Strapped to the flat deck of a racing drone, a smooth battery tends to creep in hard turns. A thin grip layer is wanted between them.

- Datum: the frame's middle, on the deck's upper face; y runs towards the tail.
- The deck is about 35 mm wide and carries the battery from y −37 to y 80. It has triangular windows for lightness, and one long window on the centre line from y 51 to y 87.
- Two screw heads, 6.7 mm across, stand 0.2 mm proud at (±12.8, 46.5). They must stay reachable and must not touch the battery.
- A camera mount occupies the deck ahead of y −41.
- The pad is stuck to the deck by a self-adhesive underside.
- The battery weighs 900 g and presses with 55 N at full throttle.
- Outdoors, −10 to 45 °C, wet.
- 50,000 a year; adds as little mass as possible.

EPDM grips a plastic-wrapped battery and stands weather and cold. Die-cut sheet would be simpler, but its smooth face can hold a film of water. Pressing the pad in a mould gives it a pattern in the same step.

The pattern is two sets of shallow V grooves crossed at 90°, 2.2 mm apart and 0.2 mm deep, so there are edges against sliding in every direction.

At 1 mm thick, the pad lifts the battery clear of the two proud screw heads. Eyes of 8.6 mm leave those heads open to the key.

Rubber over a window would carry nothing, so the pad repeats the deck's triangles and splits into two legs beside the long rear window. Its front edge has a notch and ends short of the camera mount.

The part in build123d (millimetres):

```python
"""Battery pad."""

from build123d import *

MID_POST = (12.8, 46.5)
PAD_T = 1
PAD_END = (13.5, 79.5)
TOP_WAIST = [(15.6, 57.5, 4), (20.3, 52, 4), (20.3, 42, 4), (17.3, 37, 4), (17.3, 9, 10), (18.2, 4, 10), (18.2, -4, 10), (17.3, -9, 10)]
TOP_SHOULDER = (17.3, -37.5)
REAR_WINDOW = [(0, 87.3, 4), (5.3, 85, 2.5), (7.3, 56, 2), (0, 51.3, 3)]
TRUSS = [[(2.2, 47, 1), (11.8, 37.5, 1), (2.2, 23.5, 1)], [(11.8, 31.5, 1), (11.8, 7.5, 1), (3.3, 19, 1)],
         [(2.2, 15.5, 1), (12.8, 2.2, 1), (2.2, 2.2, 1)], [(2.2, -2.2, 1), (12.8, -2.2, 1), (2.2, -15.5, 1)],
         [(11.8, -7.5, 1), (11.8, -33, 1), (3.3, -19.5, 1)]]
PAD_NOTCH = [(10.8, -37.3, 1.5), (0, -23.3, 3)]
PAD_LEG_IN, PAD_EYE_D = 5.7, 8.6
HATCH_PITCH, HATCH_W, HATCH_LEANS, HATCH_DEEP = 2.2, 1, (45, -45), 0.2  # crossed V grooves
HATCH = [k * HATCH_PITCH for k in range(-31, 32)]


def both(x, y):
    return [(x, y), (-x, y)]


def flipped(corners):
    return [(-x, y, r) for x, y, r in reversed(corners)]


def about_y(half):
    """The whole outline of a half that is mirrored left to right."""
    return [c for c in half if c[0] or c[2]] + flipped([c for c in half if c[0]])


def profile(corners):
    """A face with rounded corners."""
    with BuildSketch(mode=Mode.PRIVATE) as sketch:
        with BuildLine():
            FilletPolyline([c[:2] for c in corners], radius=[c[2] for c in corners], close=True)
        make_face()
    return sketch.sketch


def pairs(*windows):
    return [profile(side) for corners in windows for side in (corners, flipped(corners))]


def pad_sketch():
    leg = [(PAD_LEG_IN, PAD_END[1], 1), (*PAD_END, 1.5)]
    with BuildSketch(mode=Mode.PRIVATE) as sketch:
        add(profile(about_y([*REAR_WINDOW[:1:-1], *leg, *TOP_WAIST, (*TOP_SHOULDER, 3), *PAD_NOTCH])))
        add(pairs(*TRUSS), mode=Mode.SUBTRACT)
        with Locations(both(*MID_POST)):
            Circle(PAD_EYE_D / 2, mode=Mode.SUBTRACT)
    return sketch.sketch


with BuildPart() as pad:
    extrude(pad_sketch(), PAD_T, dir=(0, 0, 1))
    for lean in HATCH_LEANS:
        with BuildSketch(Plane.XZ.rotated((0, 0, lean))):
            with Locations([(step, PAD_T) for step in HATCH]):
                Polygon((0, -HATCH_DEEP), (HATCH_W, HATCH_DEEP), (-HATCH_W, HATCH_DEEP), align=None)
        extrude(amount=HATCH[-1], both=True, mode=Mode.SUBTRACT, clean=False)

result = pad.part
```
